Inside a robot's forearm, this part carries torque from a gear wheel to a hypoid pinion in the wrist. The datum is the pinion's shoulder. From there a shank 8.98 mm across and 16 long points back toward the wheel, with a 3 mm cross hole 8 mm from the shoulder.

The wheel has a hexagonal bore, 7 mm across flats, whose near end lies 128.6 mm from the datum and which runs 28.4 mm further. Wheel and pinion each have their own bearings, and the wrist is slid on lengthwise at assembly, with the shaft already on its pinion. Peak torque is 2.5 N m at up to 4,200 rev/min. Each arm has two, so 3,000 are needed a year.

The shaft must carry 2.5 N m without forcing its neighbours' bearings out of line. It is pinned at the pinion and floats at the wheel, where a 6.97 mm hexagon slides into the bore as the wrist goes on. The hexagon is 13 mm long, 11.4 of it engaged, and its shoulder stays 1.6 mm short of the wheel. A chamfer helps it in.

It is turned from tempered 42CrMo4 bar, 140 mm long, and the hexagon is milled. The slender part is 9 mm across, at 17 MPa in torsion; the hexagon is the weakest section, at about 39 MPa. Wind-up over the 9 mm length is about 0.3° at peak.

The pinion end swells to 14 mm round a 9 mm socket, 18 deep. A 3 mm cross pin there carries 2.5 / 0.009 = 280 N at each of its two shear planes.

The model, in CadQuery:

```python
"""Drive shaft, along z: the pinion's shoulder, the datum, lies at z = 548, and the wheel toward lower z."""

from math import cos, pi
import cadquery as cq

LEAD_IN = 0.5
BOND = 0.03  # play of the hexagon in the wheel's bore, where it slides and is not bonded
QUILL_D, QUILL_FLATS, QUILL_TIP, QUILL_SHOULDER, QUILL_END, CROSS_PIN = 9, 7, 408, 421, 548, 540
QUILL_SOCKET = (9, 18)
DRIVE_SHAFT = [
    (0, QUILL_TIP),
    (QUILL_D / 2 - 1.5, QUILL_TIP),
    (QUILL_D / 2, QUILL_TIP + 1.5),
    (QUILL_D / 2, QUILL_END - 34),
    (7, QUILL_END - 24),
    (7, QUILL_END - LEAD_IN),
    (7 - LEAD_IN, QUILL_END),
    (0, QUILL_END),
]

shaft = cq.Workplane("XZ").polyline(DRIVE_SHAFT).close().revolve(360, (0, 0), (0, 1))

# A bore with a lead-in at its mouth.
bore_r, bore_depth = QUILL_SOCKET[0] / 2, QUILL_SOCKET[1]
socket = (
    cq.Workplane("XZ")
    .polyline([
        (0, QUILL_END),
        (bore_r + LEAD_IN, QUILL_END),
        (bore_r, QUILL_END - LEAD_IN),
        (bore_r, QUILL_END - bore_depth),
        (0, QUILL_END - bore_depth),
    ])
    .close()
    .revolve(360, (0, 0), (0, 1))
)

around_hexagon = (
    cq.Workplane("XY", origin=(0, 0, QUILL_TIP))
    .circle((QUILL_D + 1) / 2)
    .polygon(6, (QUILL_FLATS - BOND) / cos(pi / 6))
    .extrude(QUILL_SHOULDER - QUILL_TIP)
)

cross_hole = cq.Workplane("YZ", origin=(0, 0, CROSS_PIN)).circle(3 / 2).extrude(8, both=True)

result = shaft.cut(socket).cut(around_hexagon).cut(cross_hole)
```
